This pinion takes 2.56 Nm at 1,380 rpm from a motor shaft into the first wheel of a gear unit, running in splashed oil. The wheel has 87 left-hand teeth of module 1 at a 17 degree helix, with a profile shift of -0.3; its axis lies 52.81 mm from the motor's, and its teeth stand 2 to 14 mm ahead of the shaft's front face. That face has a socket 10 mm across and 15 mm deep, with a 3 mm cross hole 6 mm in, and the ratio has to be about 6.2. We make 10,000 units a year and cannot grind tooth flanks.

A ratio of 87/14 = 6.2 asks for 14 teeth. At this helix, fewer than about 15 teeth are undercut, so the profile is shifted outward by 0.3. That also thickens the roots, and with the wheel's -0.3 the centre distance stays at 52.81 mm.

The pitch radius is 7.32 mm, so the teeth carry 2,560 / 7.32 = 350 N. They are 15 mm wide and overlap the wheel by 1 mm in front and 2 mm behind, so a small error in position costs no contact. The flanks stay as hobbed and case-hardened, and each tooth is cut 0.06 mm thin for backlash.

Behind the teeth is a shank of 10.02 mm, 14 mm long, for a light press fit. It lies below the tooth roots, which are 12.7 mm across, so the hob runs out freely and the step seats on the shaft's face. A cross pin secures the torque. At its 3 mm hole the shank sees about 18 MPa in torsion.

The part in CadQuery (millimetres):

```python
"""Motor pinion. z = 0 is its front end, and z runs back into the shaft, whose front face is at z = 15.

Each y is counted back from a datum in the gear unit that puts this face at y = 181.
"""

from math import acos, atan, cos, degrees, pi, radians, sin, tan
import cadquery as cq


def polar(r, angle):
    return r * cos(radians(angle)), r * sin(radians(angle))


def pitch_r(g):
    return g["module"] * g["teeth"] / 2 / cos(radians(g["helix"]))


def tip_r(g):
    return pitch_r(g) + g["module"] * (1 + g["shift"])


def twist(g):
    return degrees(tan(radians(g["helix"])) / pitch_r(g))


MOTOR_PINION = dict(module=1, teeth=14, helix=17, shift=0.3, y=166, width=15)
PRESSURE_ANGLE, BACKLASH = 20, 0.06
SOCKET_D = 10
CROSS_PIN_D = 3
CROSS_PIN_Y = 187
PINION_SHANK = dict(y=MOTOR_PINION["y"], steps=[(SOCKET_D + 0.02, 195)])


def teeth(g):
    """Helical involute teeth from z = 0, where one of them points along x."""
    m, z, r = g["module"], g["teeth"], pitch_r(g)
    slope = tan(radians(PRESSURE_ANGLE))
    angle = atan(slope / cos(radians(g["helix"])))
    base, root = r * cos(angle), tip_r(g) - 2.25 * m
    half = (pi / 2 + 2 * g["shift"] * slope - BACKLASH / m) / z + tan(angle) - angle
    low = max(base, root + 0.3 * m)
    flank = [(q, degrees(half - tan(acos(base / q)) + acos(base / q))) for q in (low + (tip_r(g) - low) * k / 4 for k in range(5))]
    outline = cq.Workplane("XY").moveTo(*polar(low, -flank[0][1]))
    for k in range(z):
        turn = 360 * k / z
        rising = [polar(q, turn - a) for q, a in flank]
        falling = [polar(q, turn + a) for q, a in flank[::-1]]
        outline = (
            outline.spline(rising[1:], includeCurrent=True)
            .threePointArc(polar(tip_r(g), turn), falling[0])
            .spline(falling[1:], includeCurrent=True)
            .threePointArc(polar(root, turn + 180 / z), polar(low, turn + 360 / z - flank[0][1]))
        )
    return outline.close().twistExtrude(g["width"], twist(g) * g["width"])


def shaft(s):
    """The plain shank, chamfered at its free end."""
    d, end = s["steps"][0]
    return cq.Workplane("XY").circle(d / 2).extrude(end - s["y"]).faces(">Z").edges().chamfer(0.5)


def cross_pin(s):
    """The pinion's pin, right through the first step of a shaft."""
    return (
        cq.Workplane("YZ", origin=(0, 0, CROSS_PIN_Y - s["y"]))
        .circle(CROSS_PIN_D / 2)
        .extrude(s["steps"][0][0], both=True)
    )


result = shaft(PINION_SHANK).union(teeth(MOTOR_PINION)).cut(cross_pin(PINION_SHANK))
```
